Two upright side plates carry a robot's front tube forward from its foot; this is the right-hand one, which also holds the electrical sockets. Heights z are from the floor and y runs rearward from the front tube's axis. The front tube is 45 mm square, starts at z = 228 and has M5 threads at y = ±9, z = 244, 266, 288 and 310. The rear tube, also 45 mm square, stands at y = 255 on a steel foot whose top is at z = 128 and which begins at y = 90. Steel sheets close the space between the plates at front, underside and top. The supply socket needs a 20 mm hole at (165, 185) with M3 threads on a 24 mm square; the remote stop's needs 14 mm at (165, 222) with a 20 mm square. The plate takes half of a 230 N m tipping moment. Bench feet slide in under the front tube, so the space there should stay open. 100 a year.

The moment acts in the plate's own plane, where thin sheet is stiff, so 3 mm S235 is enough. A laser cuts the outline and every hole, and the steel welds to foot, rear tube and closing sheets.

The front tube is screwed on through eight 5.5 mm holes. Half the moment, 115 N m, loads the farthest screw with 115,000 × 34.2 / 5,488 = about 720 N. That presses on the hole's edge with 720 / (5 × 3) = 48 MPa.

The lower edge rises from the foot at y = 104 to z = 223 under the front tube, which leaves the floor ahead open. The top edge falls from z = 327 at the front to 213 behind the rear tube. The plate is deepest, at 164 mm, where its lower edge meets the foot. The front lower corner has a 7 mm radius, to follow a bent 3 mm sheet. The sockets' M3 threads are cut straight into the plate.

The part in CadQuery (millimetres):

```python
"""Right gusset, drawn lying flat: x is the brief's y, y is its height z, and z = 0 is the plate's outer face."""

import cadquery as cq

CLEAR = {2: 2.4, 2.2: 2.6, 2.5: 2.9, 2.9: 3.4, 3: 3.4, 4: 4.5, 5: 5.5, 6: 6.6, 8: 9}
TUBE = 40
BASE_Z = 100
FOOT_T = 8
FOOT_Z = BASE_Z + TUBE / 2 + FOOT_T
HOLE_Y = 9
GUSSET_T, APRON_T, APRON_R, GUSSET_ROWS = 3, 3, 4, (244, 266, 288, 310)
KNEE, TOE, GUSSET_TOP, HEEL = (-25.5, 223), (104, FOOT_Z), (26, 327), (281, 213)
INLET, REMOTE = ((165, 185), 20, 24), ((165, 222), 14, 20)  # sockets in the right gusset, for the supply and the remote stop: (y, z), hole, screws apart


def corners(a, b):
    return [(s * a / 2, t * b / 2) for s in (-1, 1) for t in (-1, 1)]


def outline(points, thickness):
    """A plate through (u, v) or (u, v, corner radius)."""
    plate = cq.Workplane("XY").polyline([p[:2] for p in points]).close().extrude(thickness)
    for u, v, r in (p for p in points if len(p) > 2):
        plate = plate.edges(cq.selectors.NearestToPointSelector((u, v, thickness / 2))).fillet(r)
    return plate


GUSSET_SPOTS = [(s * HOLE_Y, z) for s in (-1, 1) for z in GUSSET_ROWS]
GUSSET = [TOE, (HEEL[0], FOOT_Z), (*HEEL, 3), (*GUSSET_TOP, 3), (KNEE[0], GUSSET_TOP[1], 2), (*KNEE, APRON_R + APRON_T)]


def make_left_gusset():
    plate = outline(GUSSET, GUSSET_T)
    return plate.pushPoints(GUSSET_SPOTS).circle(CLEAR[5] / 2).cutBlind(GUSSET_T)


def make_right_gusset():
    plate = make_left_gusset()
    for (y, z), d, apart in (INLET, REMOTE):
        plate = (
            plate.pushPoints([(y, z)])
            .circle(d / 2)
            .cutBlind(GUSSET_T)
            .pushPoints([(y + u, z + v) for u, v in corners(apart, apart)])
            .circle(3 / 2)
            .cutBlind(GUSSET_T)
        )
    return plate


result = make_right_gusset()
```
